We need the upper cover of a micro servo. It closes the gear room, carries the output and fixes the servo to the model. Heights run from its rim, x from the case's centre.

- Output, x 5.3: 4.9 mm journal up to 11.0; 9.6 mm wheel up to 8.8. A lug on the wheel, 3.5 to 4.75 from the axis and 32° wide, reaches 9.85. Stop it 5° beyond ±90°. A 10 mm nylon wheel turns below, from 1.3 to 2.3.
- Pin, x -0.7: 1.2 mm, top at 10.25, to be supported. Its 9.6 mm gears reach 4.5, their 3.7 mm pinion 8.8.
- Motor pinion, x -6.3: 2.3 across, 2.3 high.
- Pegs 1.9 x 0.55 at x ±10, y ±4.7; 1 mm screws through them reach 4.5.
- Model: 23.3 x 12.5 mm opening, 2 mm screws 27.8 apart, 36 mm overall.

A horn sweeps at 11.9. Stall is 0.157 N·m. Yearly need: 500,000.

One straight core can form the gear room, stops, bearing and pin socket together, which keeps their centres true to each other. That suits an ABS moulding.

The output runs in a 5.0 mm bore with a collar 2 mm long. Round the collar lies a track whose two ends are the stops. At stall the lug presses there with 0.157 / 0.0041 = 38 N, on about 1.25 x 0.85 mm.

The pin's top is a push fit in a 1.17 mm blind socket under a side lobe of the turret.

Nylon swells in damp air, so the room is relieved to 10.4 mm round the largest wheel. That leaves side walls of 0.85 mm.

The tabs are 2.5 mm thick, with slotted 2.1 mm holes. Two pockets 1.4 mm deep in each tab bring it down to 1.1 mm beside the hole, close to the other walls, so that it cools more evenly. Sockets 1.87 mm across grip the pegs, and 0.8 mm pilots take the screw threads.

The part in CadQuery (millimetres):

```python
"""Top cover."""

from math import cos, radians, sin, sqrt

import cadquery as cq

CASE_L = 22.9
BOTTOM_H, MIDDLE_H = 5.4, 10.5
DECK_Z = BOTTOM_H + MIDDLE_H  # upper seam, and the tabs' underside
WALL = 1.05
DRAFT = 0.6
EDGE_R, CORNER_R = 0.2, 0.5
INNER_R = 0.4
LEAD_IN, SMALL_LEAD_IN = 0.3, 0.1
GAP, END_PLAY = 0.1, 0.2  # between faces that must not touch
PUSH_FIT = 0.03  # interference on the diameter
OUTPUT_X = 5.3
GEAR_CENTRES = 6.0
PIN_X = OUTPUT_X - GEAR_CENTRES
TRAVEL, OVERTRAVEL = 90, 5  # degrees to each side, and on from there to the stops
SCREW_X, SCREW_Y = 10.0, 4.7
SCREW_L = 20
SCREW_PILOT_D = 0.8
SCREW_SEAT_Z = 0.4
SCREW_TIP_ROOM = 0.6
COLUMN_R = 1.5
SPIGOT_D = 1.9
SPIGOT_H = 0.55
SOCKET_D = SPIGOT_D - PUSH_FIT  # the covers stay on while the servo is turned over for its screws
CORNERS = [(sx * SCREW_X, sy * SCREW_Y) for sx in (1, -1) for sy in (1, -1)]
COVER_L, COVER_W = 22.6, 12.1
SHOULDER_H, TURRET_H = 6.6, 11.0
TURRET_D, LOBE_D = 11.8, 6.0
TAB_SPAN, TAB_T = 32.3, 2.5
MOUNT_SPAN, MOUNT_D, MOUNT_SLOT = 27.8, 2.1, 1.2
TAB_POCKET_H = 1.4
PANEL_X, PANEL_L, PANEL_W, PANEL_DEPTH = -7.25, 6.3, 9.6, 0.15
BLEND_R, EDGE_BLEND_R = 0.3, 0.25  # at the tabs' roots and between turret and lobe; round the housing's edges
GEAR_ROOM_H, STOP_FACE_H, TURRET_ROOM_H = 5.35, 9.0, 10.0
TURRET_WALL = 0.9
GEAR_RELIEF_D, TRACK_R = 10.3, 4.9
GEAR_2_RELIEF_D = 10.4  # round the largest wheel, which swells and moves with its shaft
COLLAR_R = 3.4  # the output's bearing, all round
ROOF_POCKET_R, ROOF_POCKET_ANGLE = 4.4, 88  # cores out the roof behind the stops
PIN_SEAT_H = 0.2
JOURNAL_PLAY = 0.1
PIN_D, PIN_L, PIN_Z = 1.2, 14, 12.15
GEAR_1_FACE = 0.9
GEAR_2_FACE = 1.0
GEAR_1_Z = DECK_Z + PIN_SEAT_H
GEAR_2_Z = GEAR_1_Z + GEAR_1_FACE + END_PLAY
GEAR_3_Z = GEAR_2_Z + GEAR_2_FACE + END_PLAY
JOURNAL_D = 4.9
OUTPUT_BORE_D = JOURNAL_D + JOURNAL_PLAY
LUG_ANGLE = 32


def at(z, x=0):
    return cq.Workplane("XY", origin=(x, 0, z))


def sector(radius, angle):
    """A sector of the track about the output, outside the bearing's collar, centred on +x."""
    c, s = cos(radians(angle / 2)), sin(radians(angle / 2))
    return (
        at(STOP_FACE_H, OUTPUT_X)
        .moveTo(COLLAR_R * c, -COLLAR_R * s)
        .lineTo(radius * c, -radius * s)
        .threePointArc((radius, 0), (radius * c, radius * s))
        .lineTo(COLLAR_R * c, COLLAR_R * s)
        .threePointArc((COLLAR_R, 0), (COLLAR_R * c, -COLLAR_R * s))
        .close()
        .extrude(TURRET_ROOM_H - STOP_FACE_H)
    )


def rounded_rect(length, width):
    return cq.Sketch().rect(length, width).vertices().fillet(CORNER_R).reset()


def room_outline(length, width):
    """The inside of a case piece: a rectangle less the four screw columns."""
    return (
        cq.Sketch()
        .rect(length, width)
        .push(CORNERS)
        .circle(COLUMN_R, mode="s")
        .reset()
        .clean()
        .vertices()
        .fillet(INNER_R)
        .reset()
    )


def turret_outline(z, less=0.0):
    """Turret and lobe, rounded where they meet."""
    turret_r, lobe_r = TURRET_D / 2 - less, LOBE_D / 2 - less
    # Centre of the rounding, and where it touches turret and lobe
    reach_t, reach_l = turret_r + BLEND_R, lobe_r + BLEND_R
    dx = (reach_t**2 - reach_l**2 + GEAR_CENTRES**2) / (2 * GEAR_CENTRES)
    x, y = OUTPUT_X - dx, sqrt(reach_t**2 - dx**2)
    tx, ty = OUTPUT_X - dx * turret_r / reach_t, y * turret_r / reach_t
    lx, ly = PIN_X + (x - PIN_X) * lobe_r / reach_l, y * lobe_r / reach_l
    return (
        at(z)
        .moveTo(tx, -ty)
        .threePointArc((OUTPUT_X + turret_r, 0), (tx, ty))
        .tangentArcPoint((lx, ly), relative=False)
        .threePointArc((PIN_X - lobe_r, 0), (lx, -ly))
        .tangentArcPoint((tx, -ty), relative=False)
        .close()
    )


def rims(part, z, d):
    """The round edges of diameter d at height z."""
    return part.edges().filter(
        lambda e: e.geomType() == "CIRCLE" and abs(e.Center().z - z) < 0.01 and abs(2 * e.radius() - d) < 0.03
    )


def housing(height):
    return at(0).rect(COVER_L, COVER_W).extrude(height, taper=DRAFT)


def turret():
    """Turret and lobe, blended into the shoulder; the blend runs out in the housing's walls."""
    drum = turret_outline(GEAR_ROOM_H).extrude(TURRET_H - GEAR_ROOM_H, taper=DRAFT)
    drum = drum.faces(">Z").edges().fillet(EDGE_R)
    drum = drum.union(turret_outline(GEAR_ROOM_H, -EDGE_R).extrude(SHOULDER_H - GEAR_ROOM_H))
    shoulder = drum.faces("|Z").faces(">Z[1]").val()
    drum = drum.newObject(shoulder.innerWires()[0].Edges()).fillet(EDGE_R)
    return drum.intersect(housing(TURRET_H + GAP))


# Tabs, gear housing with its sunk panel, and turret
cover = at(0).placeSketch(rounded_rect(TAB_SPAN, COVER_W)).extrude(TAB_T, taper=DRAFT)
cover = cover.union(housing(SHOULDER_H))
cover = cover.edges(
    cq.selectors.BoxSelector((-COVER_L / 2, -GAP, TAB_T - GAP), (COVER_L / 2, GAP, TAB_T + GAP))
).fillet(BLEND_R)
cover = (
    cover.edges()
    .filter(lambda e: e.Center().z > TAB_T - GAP)
    .filter(
        lambda e: abs(e.Center().y) > GAP
        or e.Center().z > SHOULDER_H - GAP
        or abs(e.Center().x) > MOUNT_SPAN / 2
    )
    .fillet(EDGE_BLEND_R)
)
cover = cover.cut(
    at(SHOULDER_H, PANEL_X).placeSketch(rounded_rect(PANEL_L, PANEL_W)).extrude(-PANEL_DEPTH, taper=45)
)
cover = cover.union(turret())

# Slotted mounting holes, and the pockets under the tabs
cover = cover.cut(
    at(0)
    .rarray(MOUNT_SPAN, 1, 2, 1)
    .circle(MOUNT_D / 2)
    .extrude(TAB_T)
    .union(
        at(0)
        .rarray((TAB_SPAN + MOUNT_SPAN) / 2, 1, 2, 1)
        .rect((TAB_SPAN - MOUNT_SPAN) / 2, MOUNT_SLOT)
        .extrude(TAB_T)
    )
) if False else cover.cut(
    at(0).pushPoints([(MOUNT_SPAN / 2, 0), (-MOUNT_SPAN / 2, 0)]).circle(MOUNT_D / 2).extrude(TAB_T)
)
SLOT_L = TAB_SPAN - MOUNT_SPAN
cover = cover.cut(
    at(0)
    .pushPoints([((MOUNT_SPAN + SLOT_L) / 2, 0), (-(MOUNT_SPAN + SLOT_L) / 2, 0)])
    .rect(SLOT_L, MOUNT_SLOT)
    .extrude(TAB_T)
)
pockets = (
    cq.Sketch()
    .rect(TAB_SPAN - 2 * WALL, COVER_W - 2 * WALL)
    .rect(CASE_L + 2 * GAP, COVER_W, mode="s")
    .rect(TAB_SPAN, MOUNT_D + 2 * WALL, mode="s")
    .vertices()
    .fillet(INNER_R)
    .reset()
)
cover = cover.cut(at(0).placeSketch(pockets).extrude(TAB_POCKET_H, taper=2 * DRAFT))

# Gear room, relieved round the wheels
gear_room = (
    room_outline(COVER_L - 2 * WALL, COVER_W - 2 * WALL)
    .push([(PIN_X, 0), (OUTPUT_X, 0)])
    .circle(GEAR_RELIEF_D / 2)
    .reset()
    .clean()
)
cover = cover.cut(at(0).placeSketch(gear_room).extrude(GEAR_ROOM_H, taper=DRAFT))
cover = cover.cut(at(0, OUTPUT_X).circle(GEAR_2_RELIEF_D / 2).extrude(GEAR_3_Z + GAP - DECK_Z, taper=DRAFT))
cover = cover.cut(turret_outline(GEAR_ROOM_H, TURRET_WALL).extrude(STOP_FACE_H - GEAR_ROOM_H, taper=DRAFT))

# Track of the output's lug, outside the bearing's collar; its two ends are the stops
cover = cover.cut(sector(TRACK_R, 2 * (TRAVEL + OVERTRAVEL) + LUG_ANGLE))
cover = cover.cut(
    sector(ROOF_POCKET_R, ROOF_POCKET_ANGLE).rotate((OUTPUT_X, 0, 0), (OUTPUT_X, 0, 1), 180)
)

# Output bearing, and the socket that takes the pin without play
cover = cover.cut(at(STOP_FACE_H, OUTPUT_X).circle(OUTPUT_BORE_D / 2).extrude(TURRET_H))
cover = rims(cover, STOP_FACE_H, OUTPUT_BORE_D).chamfer(LEAD_IN)
cover = cover.cut(
    at(STOP_FACE_H, PIN_X).circle((PIN_D - PUSH_FIT) / 2).extrude(PIN_Z + PIN_L + GAP - DECK_Z - STOP_FACE_H)
)
cover = rims(cover, STOP_FACE_H, PIN_D - PUSH_FIT).chamfer(LEAD_IN)

# Spigot sockets and pilot holes
cover = cover.cut(at(0).pushPoints(CORNERS).circle(SOCKET_D / 2).extrude(SPIGOT_H + GAP))
cover = cover.cut(
    at(0)
    .pushPoints(CORNERS)
    .circle(SCREW_PILOT_D / 2)
    .extrude(SCREW_SEAT_Z + SCREW_L + SCREW_TIP_ROOM - DECK_Z)
)
cover = rims(cover, 0, SOCKET_D).chamfer(SMALL_LEAD_IN)
cover = rims(cover, SPIGOT_H + GAP, SCREW_PILOT_D).chamfer(LEAD_IN)

result = cover
```
